The middle field of a loose table leaf, framed by four solid wooden borders that are mitred and glued round it.

- Borders: 22 mm thick, with inner edges 330 mm apart along the table and 710 mm apart across it. Each has a groove 8.2 mm wide and 10.5 mm deep at mid-thickness.
- The leaf lies on two bars 573 mm apart across the table, and carries 300 N at its middle.
- Underneath, two locating studs are fixed on the leaf's centreline, 286.5 mm each side of the middle, by 4 mm wood screws reaching 17 mm in. Two turning buttons sit 80 mm off that line, 252.5 mm each side, on 5 mm screws reaching 15 mm.
- The top should look like walnut boards running along the table.
- Wood moisture changes by about 5 points over a year, and the glued frame must survive it.
- 200 a year.

Solid boards running along the table would swell across 710 mm: 710 × 0.0027 × 5 = 9.6 mm, enough to open the mitres. The panel is therefore 18 mm plywood faced on both sides with 2 mm of sawn walnut, 22 mm in all, which can be glued in on all sides.

A tongue 8 mm thick and 10 mm long runs round the edge. It has 0.2 mm in the groove's width for glue and 0.5 mm at its bottom, so the shoulders close first and hide the plies.

One V-groove, 1 mm deep, 100 mm off the middle, makes the face read as two boards. It stays within the 2 mm of walnut; ordinary veneer, about 0.6 mm thick, would be cut through and show the plywood.

With 300 N in the middle of the 573 mm span, the bending is 43 N·m, or 1.6 MPa over the panel's width alone. Pilot holes for studs and buttons, 2.8 and 3.5 mm wide, are drilled 19 mm deep from below and leave 3 mm under the face. The router works the underside first.

The part in OpenSCAD (millimetres):

```openscad
// Leaf panel.

$fn = 96;

TOP_W = 820;
TOP_T = 22;
LID_L = 1630;
LEAF_SEAM = 100;
SEAM_DEPTH = 1;
LEAF_L = 440;
LEAF_BORDER = 55;
TONGUE_T = 8;
TONGUE_L = 10;
PLAY = 0.5;
BOX_W = 660;
RAIL_T = 22;
WELL_W = BOX_W - 2 * RAIL_T;
SLIDE_W = 42;
CHANNEL = SLIDE_W + 2 * PLAY;
SLIDE_Y = (WELL_W - CHANNEL) / 2;
GUIDE_Y = WELL_W / 2 - CHANNEL;
BUTTON_X = -80;
BUTTON_W = 24;
BUTTON_Y = GUIDE_Y - PLAY - BUTTON_W / 2;
PILOT = [[3, 2.1], [4, 2.8], [5, 3.5]];
PILOT_L = 19;
EPS = 0.01;

module pilot(points, screw) {
    for (p = points)
        translate([p[0], p[1], -EPS])
            cylinder(d = lookup(screw, PILOT), h = PILOT_L + EPS);
}

module panel(length, width) {
    translate([0, 0, TOP_T / 2]) {
        cube([length, width, TOP_T], center = true);
        // tongue
        cube([length + 2 * TONGUE_L, width + 2 * TONGUE_L, TONGUE_T], center = true);
    }
}

module seam(y, z) {
    translate([0, y, z])
        rotate([90, 0, 90])
            linear_extrude(LID_L, center = true)
                polygon([[-SEAM_DEPTH, 0], [0, -SEAM_DEPTH], [SEAM_DEPTH, 0], [0, SEAM_DEPTH]]);
}

difference() {
    panel(LEAF_L - 2 * LEAF_BORDER, TOP_W - 2 * LEAF_BORDER);
    seam(LEAF_SEAM, TOP_T);
    pilot([[0, -SLIDE_Y], [0, SLIDE_Y]], 4);
    pilot([[BUTTON_X, -BUTTON_Y], [BUTTON_X, BUTTON_Y]], 5);
}
```
